In a gas flow meter a pack of folded foil, 11.05 × 10 mm and 28 long, splits the flow, and this part holds it in a round bore of Ø17. The bore has two Ø1.6 pressure taps, 7.45 and 19.45 mm from the pack's upstream face, which must read the pressure inside the foil however the part is turned, while a little gas flows from one to the other through the sensor's channel, 3 × 0.25 mm and 12 long; the foil's slits, 0.55 mm apart, are open on alternate sides along its 11.05 mm faces. A mesh disc under a spacer ring bears on the upstream end and a spring washer on the other, the gas is clean and dry, the part must slide out for yearly cleaning, and 4,000 are made a year.

The outside is round and the inside rectangular, so the sleeve is turned from 316L and its duct broached straight through, 11.1 × 10.05 mm. The foil is brazed in, and the same alloy family suits the gas.

The outside is Ø16.95, which slides in the Ø17 bore with little gas passing round it. A 0.3 mm chamfer leads the downstream end in.

Since nothing sets its angle, each tap meets a groove that runs all round, 3 mm wide and down to Ø14. From each groove a 1.6 mm hole goes through both sides to the foil. Open slits repeat every 1.1 mm, so a 1.6 mm hole always meets at least one.

The grooves are deep because the sensor's gas has to run along them when the holes are turned away from the taps. Grooves 2 mm wide and down to Ø16 would clear the duct's corners, which reach 7.5 mm from the axis, but they would throttle that gas. With the holes a quarter turn from the taps, it would run 13 mm round each groove, both ways at once, in a gap 2 × 0.5 mm. Taking resistance as length / (width × height³), the two grooves would add 2 × 13 / (2 × 0.5³) / 2 = 52 to the channel's 12 / (3 × 0.25³) = 256, so the sensor's flow would fall by 52 / 308, about 17%.

At 3 mm wide and Ø14 the gap is 1.5 mm and the way round 12 mm, so the grooves add 2 × 12 / (3 × 1.5³) / 2 = 1.2. Even at twice that, since the rule flatters so square a gap, the flow falls by 2.4 / 258, under 1%, at any angle. Such grooves cut through the duct's four corners, which does no harm: the foil has the same pressure there as at the holes, and at least 1.45 mm of wall stays behind the middle of each flat side.

The part in FreeCAD (millimetres):

```python
"""Element sleeve. It slides into the body. Its two galleries lead to the sensor's taps, however it is turned."""

import FreeCAD as App
import Part
from FreeCAD import Vector

LENGTH = 90
END = LENGTH / 2
FLANGE_T = 10
BODY_X = FLANGE_T - END
SCREENS = 3
INLET_BORE = 17
SCREEN_T = 0.35
SPACER_L = 4
FOIL_PITCH = 0.55
FOIL_H = 10
FOIL_WALLS = 21
FOIL_SPAN = (FOIL_WALLS - 1) * FOIL_PITCH
ELEMENT_D, ELEMENT_L, DUCT_W, DUCT_H, GALLERY_D, GALLERY_W = INLET_BORE - 0.05, 28, FOIL_SPAN + 0.1, FOIL_H + 0.05, 14, 3  # the galleries cut through the duct's corners
ELEMENT_X = BODY_X + SCREENS * (SCREEN_T + SPACER_L)
SENSOR_X = -8.5
BYPASS_SPAN = 12
BYPASS_D = 1.6
GALLERIES = [SENSOR_X + s * BYPASS_SPAN / 2 - ELEMENT_X for s in (-1, 1)]


def groove(root, low, high):
    """Ring that cuts a groove down to the root diameter."""
    ring = Part.makeCylinder(1.5 * root, high - low, Vector(0, 0, low))
    return ring.cut(Part.makeCylinder(root / 2, high - low, Vector(0, 0, low)))


sleeve = Part.makeCylinder(ELEMENT_D / 2, ELEMENT_L - 0.3)
sleeve = sleeve.fuse(Part.makeCone(ELEMENT_D / 2, ELEMENT_D / 2 - 0.3, 0.3, Vector(0, 0, ELEMENT_L - 0.3)))
sleeve = sleeve.cut(Part.makeBox(DUCT_W, DUCT_H, ELEMENT_L, Vector(-DUCT_W / 2, -DUCT_H / 2, 0)))
for z in GALLERIES:
    sleeve = sleeve.cut(groove(GALLERY_D, z - GALLERY_W / 2, z + GALLERY_W / 2))
    sleeve = sleeve.cut(Part.makeCylinder(BYPASS_D / 2, 2 * ELEMENT_D, Vector(0, -ELEMENT_D, z), Vector(0, 1, 0)))

result = sleeve.removeSplitter()
Part.show(result)
```
